This cover closes one end of a bar light and carries the stub on which it tilts; 300 are needed a year. From the tilt axis and the housing's end face, the 65 mm square housing has M4 threads 26 mm to either side, 13 mm toward the window and 26 mm away, under a 3 mm foam gasket that seals at 2.1 mm and has 7.2 mm holes there; the 24.96 mm stub begins 8.6 mm out, with four M3 threads on a 17 mm circle, one toward the window, and an O-ring 2 mm from its end; a support arm begins 7.1 mm out, its top 36 mm below the axis, and a pivot block 14.6 mm out. The window faces left or right, 15° to 75° below level, a lean puts 7 N m through the stub, and graphite dust must stay out to IP50.

The cover has to seal, carry the stub and still swing past the arm. I mill it from 6061-T6, 65 mm square and 10 mm thick, and anodise it.

Four 7 mm bosses, 2.1 mm high, pass through the gasket and bear on the housing. They set the foam's squeeze.

The stub sits in a 25 mm recess, 3.5 mm deep, whose wall the O-ring seals against. Its four M3 screws come from inside; 7 N m puts 7,000 / 8.5 / 4 = 206 N on each.

The plain corners would reach 45 mm from the axis, and the arm's top is only 36 mm below it. Either corner on the window's side may swing down there, so I cut both back 19 mm, to a reach of 35.2 mm, over the outer 7 mm. The 3 mm that stays ends 2 mm short of the arm.

The M4 heads are sunk, because only 2.5 mm separates cover and block.

The model, in CadQuery:

```python
"""Light cover. Inner face on z = 0, 2.1 mm out from the housing's end face; the tilt axis is the z axis, +y toward the window."""

import cadquery as cq

PIVOT_D = 25
STUB_CHAMFER = 0.5
AIM_MIDDLE = 45
LIGHT_W = 65
LIGHT_R = 1.5
GASKET_SET = 2.1
COVER_BOSS = 7
PORTS = [(26, 13), (26, -26)]
PORT_SPOTS = [(s * u, w) for u, w in PORTS for s in (-1, 1)]
COVER_T, COVER_RECESS = 10, 3.5
RELIEF, RELIEF_DEPTH = 19, 7  # the cover's corners pass the arm
LIGHT_STUB_PCD = 17
LIGHT_STUB_STAGGER = 45  # AIM_MIDDLE less this is the first M3 hole's angle: 0, so that one of the four lies toward the window
CLEAR = {3: 3.4, 4: 4.5, 5: 5.5, 6: 6.6, 8: 9}
SINK = {3: 6.5, 4: 8, 5: 10, 6: 11}
SINK_DEPTH = {3: 3.5, 4: 4.5, 5: 5, 6: 4.5}

top = cq.Workplane("XY", origin=(0, 0, COVER_T))
underside = cq.Workplane("XY").workplane(invert=True)

bosses = cq.Workplane("XY").pushPoints(PORT_SPOTS).circle(COVER_BOSS / 2).extrude(-GASKET_SET)
reliefs = (
    top.pushPoints([(-LIGHT_W / 2, LIGHT_W / 2), (LIGHT_W / 2, LIGHT_W / 2)])
    .polygon(4, 2 * RELIEF)
    .extrude(-RELIEF_DEPTH)
)

result = (
    cq.Workplane("XY")
    .rect(LIGHT_W, LIGHT_W)
    .extrude(COVER_T)
    .edges("|Z")
    .fillet(LIGHT_R)
    .union(bosses)
    .cut(reliefs)
    .copyWorkplane(top)
    .hole(PIVOT_D, COVER_RECESS)
    .faces(">Z")
    .edges(cq.selectors.RadiusNthSelector(-1))
    .chamfer(STUB_CHAMFER)
    .copyWorkplane(top)
    .pushPoints(PORT_SPOTS)
    .cboreHole(CLEAR[4], SINK[4], SINK_DEPTH[4])
    .copyWorkplane(underside)
    .polarArray(LIGHT_STUB_PCD / 2, AIM_MIDDLE - LIGHT_STUB_STAGGER, 360, 4)
    .cboreHole(CLEAR[3], SINK[3], SINK_DEPTH[3])
)
```
